Design the piece that joins a gearmotor to the lower end of a worm housing. Take the housing's end face as zero.

Above zero: the housing has a 72.02 mm bore and four M8 threads on an 88 mm circle, at 45 degrees. The lower worm bearing's cup, 72 mm across, must be stopped at +10 mm. The housing's head is 104 mm across, and a gear drum passes 85 mm from the worm's axis.

Below: the reducer's face must sit at −22 mm. It has a 60 mm pilot, 3 long, and four M8 threads at ±30 and ±60 mm. Its screws can only go in from above. The 28 mm worm shaft runs down through the middle and needs a 28 × 47 × 7 lip seal to keep the grease in.

The gearmotor weighs 21 kg and hangs in any weather the workshop lets in. The worm can press down on the cup with 16.3 kN. We build 60 a year.

Every fit here is round and on one axis, so I turn it from S235 and drill the screw holes afterwards. The spigot is 71.98 mm across and 10 long. Its end is the cup's stop: a ring from 63 to 70 mm inside its chamfers. The cup's own corner is rounded by 1.5 mm, so they touch from 63 to 69 mm, where 16.3 kN gives 26 MPa. The same push loads each of the four M8 housing screws with 4.1 kN.

The two screw patterns must not block each other. The housing screws go in from below, with heads sunk in seats 9 mm deep, so the reducer still lies flat. The reducer's screws go in from above, 67 mm from the axis, where their heads clear the 104 mm housing head. A diameter of 166 mm leaves 11 mm outside those holes and passes the drum by 2 mm.

Inside are a 4 mm deep recess for the pilot, a 40 mm passage for the shaft and the 47 mm seal seat.

CAD program (CadQuery, mm):

```python
"""Drive adapter."""

import cadquery as cq

CLEAR = {8: 9}
SPIGOT_PLAY = 0.04
SLIP = 0.02

WORM_BEARING_OD = 72
WORM_SEAL_OD, WORM_SEAL_WIDTH = 47, 7
WORM_SEAT_D, CUP_SPIGOT_L, CUP_RELIEF_D = WORM_BEARING_OD + SLIP, 10, 62  # the cup slides in the housing's bore, down to the spigot
ADAPTER_D, ADAPTER_T, TILT_PILOT_D = 166, 22, 60

SPIGOT_R = (WORM_SEAT_D - SPIGOT_PLAY) / 2
ADAPTER_OUTSIDE = [
    (ADAPTER_D / 2 - 1.5, -ADAPTER_T),
    (ADAPTER_D / 2, 1.5 - ADAPTER_T),
    (ADAPTER_D / 2, -1.5),
    (ADAPTER_D / 2 - 1.5, 0),
    (SPIGOT_R, 0),
    (SPIGOT_R, CUP_SPIGOT_L - 1),
    (SPIGOT_R - 1, CUP_SPIGOT_L),
]
ADAPTER_INSIDE = [
    (TILT_PILOT_D / 2 + 1, -ADAPTER_T),
    (TILT_PILOT_D / 2, 1 - ADAPTER_T),
    (TILT_PILOT_D / 2, 4 - ADAPTER_T),
    (21, 4 - ADAPTER_T),
    (20, 5 - ADAPTER_T),
    (20, -WORM_SEAL_WIDTH - 1),
    (21, -WORM_SEAL_WIDTH),
    (WORM_SEAL_OD / 2, -WORM_SEAL_WIDTH),
    (WORM_SEAL_OD / 2, -1),
    (WORM_SEAL_OD / 2 + 1, 0),
    (CUP_RELIEF_D / 2, 0),
    (CUP_RELIEF_D / 2, CUP_SPIGOT_L - 0.5),
    (CUP_RELIEF_D / 2 + 0.5, CUP_SPIGOT_L),
]

adapter = (
    cq.Workplane("XZ")
    .polyline(ADAPTER_OUTSIDE + ADAPTER_INSIDE[::-1])
    .close()
    .revolve(360, (0, 0, 0), (0, 1, 0))
)

adapter = (
    adapter.faces("<Z")
    .workplane(origin=(0, 0, -ADAPTER_T))
    .polarArray(88 / 2, 45, 360, 4)
    .cboreHole(CLEAR[8], 15, 9)
)

adapter = (
    adapter.faces("<Z")
    .workplane(origin=(0, 0, -ADAPTER_T))
    .rarray(60, 120, 2, 2)
    .hole(CLEAR[8])
)

result = adapter
```
